A heavy cart's casters run on twin wheels, and this is the body of one wheel. All positions are from the wheel's mid-plane.

Outside, it takes a bought press-on tyre: a steel band 130 wide for a rim of 250, pressed on with 0.4 of interference. The tyre is rated 3,900 kg, or 38 kN. Inside, two taper roller bearings carry it. Their outer rings are 110 across and 24 wide, with their backs at 21 each way. A seal of 110 outside diameter sits in each end, from 53 to 63.

The twin wheel and the swing arm leave 70 free to each side. Floors are dusty, and the wheel meets joints at 15 m/min. The shop needs 160 a year.

Turning this from solid would waste a lot of steel, and 160 a year pay for a simple pattern. I sand cast it in steel and machine the rim, the ends and the bore.

Hub and rim are both 130 wide, which leaves 5 free on each side. A central web of 50 joins them. The hollows beside it save some 9.5 kg; their walls have 3 degrees of draft, and their floors fillets of 10.

The bore is 100 in the middle and 110 from 21 outward, so each bearing ring backs against a shoulder 5 high. The same bore runs on to the end and takes the seal. About 20 of hub wall remains round it.

One end of the rim is 1 under size for a length of 10. The tyre's band slips over this first and starts square under the press.

The part in build123d (millimetres):

```python
"""Caster core."""

import math
from build123d import *

TREAD_T = 20
RIM_PILOT_L, RIM_PILOT_UNDER = 10, 1  # one end of each rim is under size, and starts the tyre square
BAND_T = 5
HUB_D = 150
CORE_DRAFT = 3
CORE_FILLET = 10
LEAD = 1  # lead-in chamfers
CASTER_D = 300
CASTER_W = 130
CASTER_CORE_D = CASTER_D - 2 * (TREAD_T + BAND_T)
CASTER_HUB_L, CASTER_RIM_BORE, CASTER_WEB, CASTER_BORE, CUP_AT = 130, 210, 50, 100, 21
TAPER_OD = 110
CUP_SEAT = TAPER_OD - 0.02
ON, UNDER = (Align.CENTER, Align.CENTER, Align.MIN), (Align.CENTER, Align.CENTER, Align.MAX)
X, Y, Z = Vector(1, 0, 0), Vector(0, 1, 0), Vector(0, 0, 1)


def at(origin, z=Z, x=None, y=None):
    """A place: where a piece's origin lies, and where its z and its x or y point."""
    x = y.cross(z) if y is not None else x if x is not None else X if abs(z.X) < 0.5 else Y
    return Plane(origin, x, z).location


def rims(part, radius):
    """The circular edges of this radius, from the lowest up."""
    return part.edges().filter_by(GeomType.CIRCLE).filter_by(lambda e: abs(e.radius - radius) < 0.004).sort_by(Axis.Z)


def wheel_dish(hub_d, rim_bore, floor, top):
    """The cast hollow between hub and rim, with its draft and fillets."""
    lean = (top - floor) * math.tan(math.radians(CORE_DRAFT))
    with BuildSketch(Plane.XZ) as dish:
        Polygon((hub_d / 2, top), (hub_d / 2 + lean, floor), (rim_bore / 2 - lean, floor), (rim_bore / 2, top), align=None)
        fillet(dish.vertices().group_by(Axis.Y)[0], CORE_FILLET)
        mirror(about=Plane.XZ)
    return dish.sketch


def wheel_core(d, w, hub_l, rim_bore, web):
    with BuildPart() as core:
        Cylinder((d - RIM_PILOT_UNDER) / 2, w)
        with Locations((0, 0, w / 2)):
            Cylinder(d / 2, w - RIM_PILOT_L, align=UNDER)
        ends = core.edges().filter_by(GeomType.CIRCLE).sort_by(Axis.Z)
        chamfer([ends[0], ends[-1]], 2 * LEAD)
        Cylinder(HUB_D / 2 + 5, hub_l)
        revolve(wheel_dish(HUB_D, rim_bore, web / 2, hub_l / 2), Axis.Z, mode=Mode.SUBTRACT)
    return core.part


with BuildPart() as core:
    add(wheel_core(CASTER_CORE_D, CASTER_W, CASTER_HUB_L, CASTER_RIM_BORE, CASTER_WEB))
    Hole(CASTER_BORE / 2)
    with Locations(at((0, 0, CUP_AT)), at((0, 0, -CUP_AT), -Z)):
        Cylinder(CUP_SEAT / 2, CASTER_HUB_L, align=ON, mode=Mode.SUBTRACT)  # N7 seats of the cups
    mouths = rims(core, CUP_SEAT / 2)
    chamfer([mouths[0], mouths[-1]], LEAD)

result = core.part
```
